- Job: closes the opening over the satellite receiver in a survey drone's back, and carries on the outer shape.
- Opening: 52 mm along the body, 60 mm across, corner radius 6 mm. Its floor is flat.
- Outer skin: 8 to 11 mm above that floor on the centre line, and as little as about 4 mm at the rear corners.
- Receiver: 44 mm across, in a pocket below the floor; its top lies 0.5 mm under the floor. It contains a compass and needs a clear radio view upward.
- The body around the opening is soft, and its edges can be shaped to suit this part.
- Load: only airflow at about 70 km/h and a hand that lifts it for service, without tools.
- Outdoors, -10 to 40 °C.
- 1,000 a year.

The compass rules out steel catches and magnets, and the receiver needs a lid that radio passes through. Moulded bead foam meets both, weighs little and matches the surrounding skin.

The cover is a solid block, flat below and curved above. It is 51.6 x 59.6 mm, which leaves a 0.2 mm gap all round. A hollow would save almost nothing at this thickness and would thin the rear corners.

Two foam beads hold it, one on the front edge and one on the rear. Each is 28 mm long, and its crest stands 0.6 mm past the opening's edge, 1.2 mm above the floor. The foam gives as the cover is pressed in, and the beads spring into grooves in the opening's edges. Their sloping faces let it be pulled out again, but the cover lies flush, and no finger enters a 0.2 mm gap. The body's designer is therefore asked for a finger notch beside the middle of each side edge, cut level with the opening's floor out through the skin, so that finger and thumb can grip the cover's sides, which are plain and about 6 mm high there. Each notch is 30 mm long, since a thumb can be about 25 mm wide, and fits in the 40 mm of straight edge between the corners. The mould parts along the crests, so the beads make no undercut.

The part in build123d (millimetres):

```python
"""GNSS cover. Snaps into the back by two foam beads: a catch of steel or a magnet would upset the compass under it.
x runs aft, and the opening's floor is at z = 137."""

import math
from bisect import bisect
from functools import cache
from build123d import *

HULL = [(72, 32, 46, 110, 2.1, 2.1, 78), (95, 42, 40, 123, 2.3, 2.5, 80), (128, 53, 33, 138, 2.5, 3, 83), (170, 64, 25, 149, 2.6, 3.6, 86),
        (222, 72, 19, 156, 2.7, 4.2, 88), (255, 74, 9, 158, 2.8, 4.8, 89), (330, 76, 8, 160, 3, 5, 90), (450, 76, 8, 159, 3, 5, 90),
        (600, 70, 9, 154, 3, 5, 90), (690, 61, 27, 150, 3, 4.4, 92), (770, 51, 37, 146, 2.9, 3.8, 94), (871, 39, 50, 140, 2.8, 3.2, 97),
        (943, 35, 60, 136, 2.6, 2.8, 99), (1013, 32, 70, 130, 2.5, 2.6, 100), (1100, 27, 79, 122, 2.4, 2.4, 99), (1140, 20, 84, 112, 2.2, 2.2, 97),
        (1156, 10, 88, 102, 2, 2, 95)]
NOSE_X = HULL[0][0]
RING_X = 871
RIB_DEPTH = 9
SEAM = 0.4
GNSS_COVER_X, GNSS_COVER_HALF, GNSS_COVER_Z = (733, 785), 30, 137
GNSS_BEAD = (0.6, 14, 1.2)  # depth, half width, height of its crest


def outline(corners, radius=0):
    """A flat face through corners (u, v), or (u, v, a radius of its own)."""
    edges, ends = [], []
    for before, here, after in zip([corners[-1], *corners], corners, [*corners[1:], corners[0]]):
        r, p = here[2] if len(here) > 2 else radius, Vector(*here[:2])
        a, b = (Vector(*before[:2]) - p).normalized(), (Vector(*after[:2]) - p).normalized()
        half = math.radians(a.get_angle(b)) / 2
        ends.append((p + a * (r / math.tan(half)), p + b * (r / math.tan(half))))
        edges.append(Edge.make_three_point_arc(ends[-1][0], p + (a + b).normalized() * (r / math.sin(half) - r), ends[-1][1]) if r else None)
    lines = [Edge.make_line(p[1], q[0]) if (p[1] - q[0]).length > 1e-4 else None for p, q in zip(ends, [*ends[1:], ends[0]])]
    face = Face(Wire([e for pair in zip(edges, lines) for e in pair if e]))
    return face if face.normal_at().Z > 0 else -face


def oblong(u0, u1, v0, v1, radius=0):
    return outline([(u0, v0), (u1, v0), (u1, v1), (u0, v1)], radius)


def prism(face, axis, a, b, draft=0):
    """A face of (x, y), (x, z) or (y, z) drawn along "z", "y" or "x" from a to b. It narrows toward b by the draft."""
    on, way = {"z": (Plane.XY.offset(a), (0, 0, 1)), "y": (Plane.XZ.offset(-a), (0, 1, 0)), "x": (Plane.YZ.offset(a), (1, 0, 0))}[axis]
    face, run = on * face, Vector(way) * (b - a)
    if not draft:
        return Solid.extrude(face, run)
    face = face if face.normal_at().dot(run) > 0 else -face
    if draft > 0:
        return Solid.extrude_taper(face, run, draft)
    wide = Face(face.outer_wire().offset_2d(run.length * math.tan(math.radians(-draft)), kind=Kind.INTERSECTION)).translate(run)
    return Solid.extrude_taper(wide if wide.normal_at().dot(run) < 0 else -wide, -run, -draft)


def row_at(rows, place):
    """The row at any place, on curves that pass through the given rows and never overshoot them."""
    steps = [b[0] - a[0] for a, b in zip(rows, rows[1:])]
    rates = [[(v - u) / h for u, v in zip(a, b)] for a, b, h in zip(rows, rows[1:], steps)]
    slopes = [rates[0], *([3 * (g + h) / ((2 * h + g) / p + (h + 2 * g) / q) if p * q > 0 else 0 for p, q in zip(a, b)]
                          for a, b, g, h in zip(rates, rates[1:], steps, steps[1:])), rates[-1]]
    k = min(max(bisect([r[0] for r in rows], place) - 1, 0), len(steps) - 1)
    t, h = (place - rows[k][0]) / steps[k], steps[k]
    return [(1 + 2 * t) * (1 - t) ** 2 * a + t * (1 - t) ** 2 * h * p + t * t * (3 - 2 * t) * b + t * t * (t - 1) * h * q
            for a, b, p, q in zip(rows[k], rows[k + 1], slopes[k], slopes[k + 1])]


def spread(a, b, count, crowd=1.0):
    """Places from a to b, which crowd toward b."""
    return [b - (b - a) * (1 - k / (count - 1)) ** crowd for k in range(count)]


def hull_row(x, wall=0.0):
    """The hull's row at x, a wall inside the skin."""
    here, ahead = row_at(HULL, x), row_at(HULL, x + 1)
    side, keel, crown = (wall * math.hypot(1, b - a) for a, b in zip(here[1:4], ahead[1:4]))
    return (x, here[1] - side, here[2] + keel, here[3] - crown, *here[4:])


def hull_wire(row):
    """The closed outline (y, z) of one row of the hull."""
    _, half, keel, crown, upper, lower, widest = row
    points = []
    for k in range(24):
        c, s = math.cos(k * math.pi / 12), math.sin(k * math.pi / 12)
        reach, n = (crown - widest, upper) if s > 0 else (widest - keel, lower)
        r = (abs(c) ** n + abs(s) ** n) ** (-1 / n)
        points.append((half * r * c, widest + reach * r * s))
    return Wire([Edge.make_spline(points, periodic=True, parameters=list(range(25)))])


@cache
def hull(x0, x1, wall=0.0, crowd=1.0):
    places = spread(x0, x1, max(round((x1 - x0) / 24), 4) + 8, crowd)
    return Solid.make_loft([Plane.YZ.offset(x) * hull_wire(hull_row(x, wall)) for x in places])


def gnss_cover_room(gap=0.0):
    return prism(oblong(GNSS_COVER_X[0] + gap, GNSS_COVER_X[1] - gap, gap - GNSS_COVER_HALF, GNSS_COVER_HALF - gap, 6), "z", GNSS_COVER_Z, 180)


def gnss_beads(more=0.0):
    """Along the cover's front and rear edges; their grooves are a little larger."""
    (deep, half, crest), z = GNSS_BEAD, GNSS_COVER_Z
    return [prism(outline([(x - s * 2, z), (x + s * (more - SEAM / 2), z), (x + s * (deep + more), z + crest), (x + s * (more - SEAM / 2), z + 2 * crest), (x - s * 2, z + 2 * crest)]), "y", -half - more, half + more)
            for x, s in zip(GNSS_COVER_X, (-1, 1))]


with BuildPart() as part:
    add(hull(NOSE_X, RING_X - RIB_DEPTH))
    add(gnss_cover_room(SEAM / 2), mode=Mode.INTERSECT)
    add(gnss_beads())

result = part.part
```
